Two small spot lamps are to sit outside the lower left corner of a robot's nylon camera head, pointing forward. Design what holds them.

Seen from the front, with the lens axis as zero, the head's side leans from (-45, -15) to (-36, -91), where its flat chin begins; the corner between is rounded at 30 mm. A lug on the head offers a flat face with two pilot holes for 2.9 mm tapping screws, at (-43, -83) and (-37, -91). The screws are 9.5 mm long and may enter the lug up to 9 mm.

Each lamp is 16 mm in diameter, weighs 9 g and gives off up to 1 W. It has an M10 × 1 stud 14 mm long, and a nut 16 mm across flats behind. Lamps and nuts must stay clear of the head. Rain and the odd scrape are normal. Twenty a year.

Lug face, lamps and nuts can all share one plane, so a flat plate is enough. It is cut by laser from 3 mm aluminium and tumbled, and needs no bend. Aluminium also spreads the lamps' heat, which nylon would not.

The outline is a curved strip that follows the head's corner. One lamp sits beside the head at (-53, -68), the other below the chin at (-33, -107). There the nuts' corners stay about 5 mm or more off the head's wall.

The strip is 24 mm wide, which leaves 4 mm round each 16 mm lamp, so a scrape from the side or from below meets the plate's edge first. One from ahead meets the lamps, which stand 14 mm proud of the plate. The studs pass 10.3 mm holes. Plate and nut take 8 of the stud's 14 mm.

Two 3.4 mm holes match the lug. They lie between the lamps, at least 5 mm clear of their bodies, so a screwdriver reaches them with the lamps fitted. Through 3 mm of plate the screws enter the lug 6.5 mm.

CAD program (FreeCAD, mm):

```python
"""Spot plate."""

import FreeCAD as App
import Part
from FreeCAD import Vector

CLEAR = {2.5: 2.9, 3: 3.4, 4: 4.5, 5: 5.5, 6: 6.6, 8: 9}  # clearance holes
SHEET_T = 3
SPOTS = [(-53, -68), (-33, -107)]
SPOT_THREAD = 10
SPOT_R = 11
SPOT_SCREWS = [(-43, -83), (-37, -91)]

start = Vector(*SPOTS[0], 0)
middle = Vector(SPOT_SCREWS[0][0] - 3, SPOT_SCREWS[1][1] + 2, 0)
end = Vector(*SPOTS[1], 0)
spine = Part.Arc(start, middle, end).toShape()
center = spine.Curve.Center

# Slot around the spine, which runs counterclockwise from start to end
half_width = SPOT_R + 1
out_start, out_middle, out_end = [
    (p - center).normalize() * half_width for p in (start, middle, end)
]
start_tip = start - Vector(0, 0, 1).cross(out_start)
end_tip = end + Vector(0, 0, 1).cross(out_end)
outline = Part.Wire([
    Part.Arc(start + out_start, middle + out_middle, end + out_end).toShape(),
    Part.Arc(end + out_end, end_tip, end - out_end).toShape(),
    Part.Arc(end - out_end, middle - out_middle, start - out_start).toShape(),
    Part.Arc(start - out_start, start_tip, start + out_start).toShape(),
])
plate = Part.Face(outline).extrude(Vector(0, 0, SHEET_T))

for places, d in ((SPOTS, SPOT_THREAD + 0.3), (SPOT_SCREWS, CLEAR[3])):
    for x, y in places:
        plate = plate.cut(Part.makeCylinder(d / 2, SHEET_T + 2, Vector(x, y, -1)))

result = plate
Part.show(result)
```
